A small air piston moves a sliding finger through this rod. All positions run forward from the piston's front seat.
- Piston: hub 3 mm thick with a 4 mm hole, countersunk to 5.6 mm at the back; the joint is permanent and flush there.
- Bush: 5.2 mm bore with an O-ring for a 5 mm rod, in a groove 2 mm wide at mid-length. The bush lies from 16.5 to 20.3 mm with the piston in, and from 1.5 to 5.3 mm with it out. It goes on over the finger's end.
- Finger: its rear lip lies from 20.8 to 22.8 mm, with a throat 4 mm wide; behind the lip a slot 6 mm wide ends at 24.8 mm. The finger hooks on from the side and needs some float.
- Load: 139 N push, 125 N pull, and a blow of up to 840 N when the piston lands.
- Moist air on one side, grease on the other.
- 1,000 are needed each year.

The O-ring asks for a smooth 5 mm surface that doesn't rust, so I turn the rod from cold-drawn 304 and grind it centreless. The bar's proof stress is at least 400 MPa.

The hook needs a neck. At 3 mm it has 7.07 mm², and the 840 N blow gives 119 MPa. Its 0.5 mm root radii end at 4 mm diameter, which just fits the throat. The neck starts at 20.48 mm, and the shank's lead-in at 20.08 mm. The O-ring's groove ends at 19.4 mm, so the seal rides on the full shank even with the piston in.

The head is 1.92 mm long, which leaves 0.08 mm of play in the slot. It has the shank's own 5 mm diameter, so the bush can slide on over it. Lead-ins of 0.4 mm at 30° on head and shank spare the O-ring. At the other end a 4 mm stud is riveted into the countersink, flush with the hub.

The part in CadQuery (millimetres):

```python
"""Rod. From the piston's shoulder along X, as riveted."""

from math import radians, tan
import cadquery as cq

T_SLOT_L = 2
HOOK_PLAY = 0.08
SEAL_LEAD, SEAL_ANGLE = 0.4, 30  # length and slope of the lead-ins that seals pass
SEAL_RISE = SEAL_LEAD * tan(radians(SEAL_ANGLE))
PISTON_L = 4
DISH_DEPTH = 0.5
HUB_L = PISTON_L - 2 * DISH_DEPTH
ROD_D, ROD_L = 5, 24.8  # the length is from the piston to the face of the head
STUD_D, RIVET_H = 4, 0.8  # riveted into the piston's countersink
NECK_D, NECK_L, NECK_ROOT = 3, 2.4, 0.5
BUTTON_L = T_SLOT_L - HOOK_PLAY  # the rod's head


def half_section(*corners):
    """Half the section of a piece that is turned about X, from (x, diameter) corners."""
    return cq.Workplane("XY").polyline([(x, d / 2) for x, d in corners]).close()


# Rivet, stud, shank, neck and head
head, neck, lead_d = ROD_L - BUTTON_L, ROD_L - BUTTON_L - NECK_L, ROD_D - 2 * SEAL_RISE
stud = [(-HUB_L, 0), (-HUB_L, STUD_D + 2 * RIVET_H), (RIVET_H - HUB_L, STUD_D), (0, STUD_D)]
shank = [(0, ROD_D), (neck - SEAL_LEAD, ROD_D), (neck, lead_d), (neck, NECK_D)]
button = [(head, NECK_D), (head, ROD_D), (ROD_L - SEAL_LEAD, ROD_D), (ROD_L, lead_d), (ROD_L, 0)]
rod = (
    half_section(*stud, *shank, *button)
    .revolve(360, (0, 0, 0), (1, 0, 0))
    .edges(cq.selectors.RadiusNthSelector(0))
    .fillet(NECK_ROOT)
)

result = rod
```
